Each of a quadcopter's four arms folds about an upright pivot, and this is the pivot. That makes 1,200 a year.

The moving half of the hinge has two aluminium eyes, reamed to 12 mm. From the upper eye's top face as datum, they span 0 to 15.9 and 64.1 to 80 mm down. The fixed half's eye stands between them, with two dry bushes of 12 mm bore, each 12 mm long, one at either end. The eyes are 30 mm across outside.

At its design load the joint pulls sideways on the pivot with about 13 kN. It turns by hand through up to 141° a few times a day, among dust and pesticides. A dealer must be able to take it out with spanners, and it must not work loose in vibration.

The bore sets the diameter, so strength has to come from the steel. Each end carries 6.5 kN, up to 14 mm from where the bush supports it: 91 N m on a 12 mm round is about 540 MPa. Soft stainless would bend. Tempered 42CrMo4 holds it, and nickel plating keeps it smooth for the dry bushes.

It is turned from bar to 11.97 mm, an easy push through reamed holes. A 19 mm head, 4 mm high, rests on the upper eye. Two flats, 17 mm across, let a spanner hold it while the nut is turned.

Below, the pin steps down to M10 for a self-locking nut. The full diameter ends inside the lower eye, about 5 mm short of its outer face. The nut therefore seats on the eye and not on the pin's shoulder, which would leave the pin free to slide.

The lower eye's bore is chamfered to 13 mm at its mouth, so the nut's face, 14.6 mm across, has only about 35 mm² of aluminium to bear on. The usual 45 N m for M10 would press on it with some 22 kN, or 650 MPa. The aluminium yields at about 275 MPa, and the eyes could pinch the bushes. The nut is therefore tightened to no more than 10 N m above the drag of its locking ring: about 5 kN, or 145 MPa. That ring, and not the preload, keeps the nut from working loose. The limit stands in the program below, and belongs on the assembly sheet and in the dealer's manual: spanners take the pin out, but refitting it needs a torque wrench.

CAD program (CadQuery, mm):

```python
"""Fold pin."""

import cadquery as cq

BOTH = (1, -1)
HINGE_H = 80
FOLD_PIN = 12


def pin_profile(d, grip, thread, thread_l, head_d, head_h):
    """A headed pivot pin, 0.03 under size, with a thread for its nut; z = 0 under the head."""
    r, t, tip = (d - 0.03) / 2, thread / 2, -grip - thread_l
    return [(0, tip), (t - 1, tip), (t, tip + 1), (t, -grip + 0.5), (r - 0.3, -grip + 0.5), (r, -grip + 1.3), (r, 0), (head_d / 2, 0), (head_d / 2, head_h - 1), (head_d / 2 - 1, head_h), (0, head_h)]


# Tighten its nut to no more than 10 N m above the drag of the locking ring: the lower eye offers it only 35 mm2 of aluminium
FOLD_PIN_PROFILE, FOLD_PIN_FLATS = pin_profile(FOLD_PIN, HINGE_H - 4, 10, 18, 19, 4), 17
profile = FOLD_PIN_PROFILE
flats = FOLD_PIN_FLATS

pin = cq.Workplane("XZ").polyline(profile).close().revolve(360, (0, 0), (0, 1))
flat_cuts = (
    cq.Workplane("XY")
    .pushPoints([(s * (flats / 2 + 5), 0) for s in BOTH])
    .rect(10, 30)
    .extrude(10)
)

result = pin.cut(flat_cuts)
```
